Fix an empty drink can to a toy's base so that a child can lift the toy by the can, yet pull the can off by hand, at about 14 N, to reach the batteries. The can must stay gripped meanwhile and not dent.

Datum: the base plate's top, at the can's axis. The can is 66 mm across, give or take 0.3. Its foot is at 3.3 mm, and it has its full diameter from 12.3 mm up. Outside the can's foot nothing on the plate is higher than 6 mm.

The plate offers three sockets, 4.7 mm in bore and 6 mm high, at radius 38.2 mm in front and 37.6 at 120 degrees to either side. The rear two are 0.4 mm longer to each side. In each, two lands face each other fore and aft, 4.2 mm apart, down to the plate's underside at −1.6, where there is room to catch. 100,000 a year.

The can varies and dents easily, so I grip it all round with a ring that is slit at the rear and drawn shut by one screw through two lugs. The slit is 2 mm, which takes 0.64 mm off the diameter, so the 65.98 mm bore can shut to 65.34. A slit of 1 mm would shut it only to 65.66 and leave the smallest can, at 65.7, a grip of only 0.04 mm, less than a moulding of this size varies. On that can the slit closes by about 0.9 mm and draws each rear peg some 0.3 mm inward, for which the longer sockets have room. The lugs don't keep the screw from denting a bigger can: one of 66.3 mm would have to lose 1 mm before they met, and its thin wall would buckle first. The instructions must say to stop turning as soon as the can no longer slips in the ring. The ring is up to 3 mm thick and spans 10.7 to 17.9 mm, from the top of the can's heel upward.

Three arms carry split pegs for the sockets. The legs spring fore and aft, against the lands, and a bead on each stands 0.25 mm proud and catches under the plate. Its sloped back lets go when pulled. The legs are slit over 9.2 mm, so passing the lands strains them by about 1.5 × 1.6 × 0.3/7.9², roughly 1%, which ABS stands many times.

A gusset at each peg stops on the socket's rim. Mock rivets decorate the band. It is moulded in ABS, with a slide for the screw's hole. The beads are undercut in the mould, so the cores inside the pegs must draw first; the legs can then spring in as the ring is pushed off.

The part in build123d (millimetres):

```python
"""Lower ring. The base plate's top, the brief's datum, is at z = 32 here; the front is toward -y."""

from math import cos, radians, sin, tan
from build123d import *

DRAFT = 0.6  # ribs, posts and bores
SKIN_DRAFT = 1.0  # outside faces
WALL = 1.6
RIVET_D, RIVET_PROUD, RIVET_STEP = 2.3, 0.7, 18  # mock rivets, every so many degrees
SCREW_PILOT = 1.9
SCREW_CLEAR = 2.6
CAN_R = 33
PLATE_TOP = 32
PLATE_UNDER = PLATE_TOP - WALL
PEG_D, SOCKET_D, SOCKET_H = 4.3, 6.6, 6
PEGS = ((38.2, 0, 0), (37.6, 120, 0.4), (37.6, 240, 0.4))  # radius, angle, and play to each side for the ring to close
PEG_SLOT = 1.2
PEG_ROOT = 37.8
PEG_TIP = 28.6
PEG_BEAD, PEG_BEAD_W, PEG_RETURN = 0.25, 2.4, 25  # the beads catch under the plate; the three pegs let go at about 14 N
LOW_RING_Z, LOW_BAND_H, LOW_RING_H, LOW_BAND_R, LOW_LIP_R = 42.7, 5.2, 7.2, 36, 35
LOW_RING_MID, PEG_ARM_W, PEG_ARM_T = LOW_RING_Z + LOW_BAND_H / 2, 4.8, 1.8
SLIT, LUG_HEAD, LUG_THREAD, LUG_OUT = 2, 4, 7.5, 2.6  # the ring is drawn shut at the rear, on cans of 65.7 to 66.3; a slit of 1 could leave the smallest loose


def polar(r, angle):
    """A place in plan, angle degrees from the front toward +x."""
    return r * sin(radians(angle)), -r * cos(radians(angle))


def slope(height, draft=DRAFT):
    return abs(height) * tan(radians(draft))


def about(middle, size):
    return middle - size / 2, middle + size / 2


def level(z0, z1, at=(0, 0)):
    """The sketch plane at z0 that faces z1."""
    return Plane((*at, z0), x_dir=(1, 0, 0), z_dir=(0, 0, 1 if z1 > z0 else -1))


def post(d, z0, z1, at=((0, 0),), draft=DRAFT, mode=Mode.ADD):
    """Round posts or holes at the given places, d across at z0, that narrow toward z1."""
    with BuildSketch(level(z0, z1)) as plan:
        Circle(d / 2)
    extrude([Pos(*spot) * plan.sketch.face() for spot in at], abs(z1 - z0), taper=draft, mode=mode)


def wall(xs, ys, z0, z1, draft=DRAFT, r=0, turns=(0,), mode=Mode.ADD):
    """A wall or pocket that spans xs and ys at z0 and narrows toward z1; turns repeats it about the z axis."""
    size = abs(xs[1] - xs[0]), abs(ys[1] - ys[0])
    with BuildSketch(level(z0, z1, (sum(xs) / 2, sum(ys) / 2))) as plan:
        RectangleRounded(*size, r) if r else Rectangle(*size)
    extrude([Rot(0, 0, turn) * plan.sketch.face() for turn in turns], abs(z1 - z0), taper=draft, mode=mode)


def outline(points, plane=Plane.XY):
    """A sketch through (u, v) or (u, v, corner radius)."""
    with BuildSketch(plane) as sketch:
        Polygon(*[p[:2] for p in points], align=None)
        for u, v, r in (p for p in points if len(p) == 3):
            fillet(sketch.vertices().sort_by_distance((u, v, 0))[0], r)
    return sketch.sketch


def turned(points, place=Location(), mode=Mode.ADD):
    """Revolves a section of (radius, height) about the z axis of place."""
    plane = Plane(place)
    revolve(outline(points, Plane(plane.origin, plane.x_dir, -plane.y_dir)), Axis(plane.origin, plane.z_dir), mode=mode)


def rivets(places):
    """Mock rivets on faces whose outward normals are the z axes of places."""
    with Locations(*[place * Pos(0, 0, RIVET_PROUD - RIVET_D / 2) for place in places]):
        Sphere(RIVET_D / 2)


def facing(r, angle, z, along=0):
    """A place on an upright face that looks outward, r from the axis."""
    return Rot(0, 0, angle) * Pos(along, -r, z) * Rot(90, 0, 0)


def clamp_lugs(bore_r, band_r, z, height):
    """Slits a ring at the rear and gives it the gusseted lugs for the screw that draws it shut."""
    left, right, root, tip = -SLIT / 2 - LUG_THREAD, SLIT / 2 + LUG_HEAD, band_r - 2.4, band_r + 2 * LUG_OUT
    plan = [(left - 2.5, root), (right + 1.5, root), (right + 1.5, band_r - 1.2), (right, band_r + 0.2), (right, tip, 0.6), (left, tip, 0.6), (left, band_r + 1.2)]
    with BuildPart(mode=Mode.PRIVATE) as lugs:
        extrude(outline(plan, Plane.XY.offset(z)), height / 2, dir=(0, 0, -1), taper=DRAFT)
        mirror(about=Plane.XY.offset(z))
    add(lugs.part)
    for way in (-1, 1):
        wall(about(0, SLIT + 2 * slope(8)), (bore_r - 3, band_r + 9), z + way * 8, z, mode=Mode.SUBTRACT)
    turned([(0, left), (SCREW_PILOT / 2 - slope(left), left), (SCREW_PILOT / 2, 0), (SCREW_CLEAR / 2, 0), (SCREW_CLEAR / 2 + slope(right), right), (0, right)], Pos(0, band_r + LUG_OUT, z) * Rot(0, 90, 0), Mode.SUBTRACT)


def peg():
    """A split peg whose legs spring along y; each has a bead that catches under the base plate."""
    r, top, crest = PEG_D / 2, LOW_RING_Z - PEG_ARM_T, PLATE_UNDER - PEG_BEAD / tan(radians(PEG_RETURN))
    with BuildPart() as split:
        turned([(0, PEG_TIP), (r - 0.4, PEG_TIP), (r + PEG_BEAD, crest - 0.2), (r + PEG_BEAD, crest), (r, PLATE_UNDER), (0, PLATE_UNDER)])
        wall(about(0, PEG_BEAD_W), about(0, 2 * PEG_D), PLATE_UNDER, PEG_TIP, 0, mode=Mode.INTERSECT)
        turned([(0, PEG_TIP), (r - 0.45, PEG_TIP), (r - 0.05, crest), (r, PLATE_UNDER), (r + slope(top - PLATE_UNDER), top), (0, top)])
        post(2.1, PEG_TIP, top - 0.5, mode=Mode.SUBTRACT)
        mouth = PEG_SLOT / 2 + slope(PEG_ROOT - PEG_TIP)
        extrude(outline([(-mouth, PEG_TIP), (mouth, PEG_TIP), (PEG_SLOT / 2, PEG_ROOT, 0.5), (-PEG_SLOT / 2, PEG_ROOT, 0.5)], Plane.YZ), PEG_D, both=True, mode=Mode.SUBTRACT)
    return split.part


top, band_top, lean = LOW_RING_Z + LOW_RING_H, LOW_RING_Z + LOW_BAND_H, slope(LOW_BAND_H / 2, SKIN_DRAFT)
arm_z, bore = LOW_RING_Z - PEG_ARM_T, about(CAN_R - 0.01, slope(LOW_RING_H))
with BuildPart() as ring:
    turned([(bore[0], LOW_RING_Z), (LOW_BAND_R - lean, LOW_RING_Z), (LOW_BAND_R, LOW_RING_MID), (LOW_BAND_R - lean, band_top, 0.3), (LOW_LIP_R, band_top), (LOW_LIP_R - lean, top, 0.4), (CAN_R + 0.3, top), (bore[1], top - 0.4)], Rot(0, 0, 90))
    clamp_lugs(CAN_R, LOW_BAND_R, LOW_RING_MID, LOW_BAND_H - 0.4)
    # Three arms, each with a peg under its round end; a gusset behind the peg stops on the socket's rim
    for r, angle, _ in PEGS:
        wall(about(0, PEG_ARM_W), (-r - PEG_ARM_W / 2, -CAN_R - 0.1), LOW_RING_Z, arm_z, r=PEG_ARM_W / 2 - 0.1, turns=(angle,))
        wall(about(0, 1.4), (1.6 - r, SOCKET_D / 2 - r), arm_z, PLATE_TOP + SOCKET_H, turns=(angle,))
    with Locations(*[polar(r, angle) for r, angle, _ in PEGS]):
        add(peg())
    rivets(facing(LOW_BAND_R, side * angle, LOW_RING_MID) for angle in range(RIVET_STEP, 180, RIVET_STEP) for side in (-1, 1))

result = ring.part
```
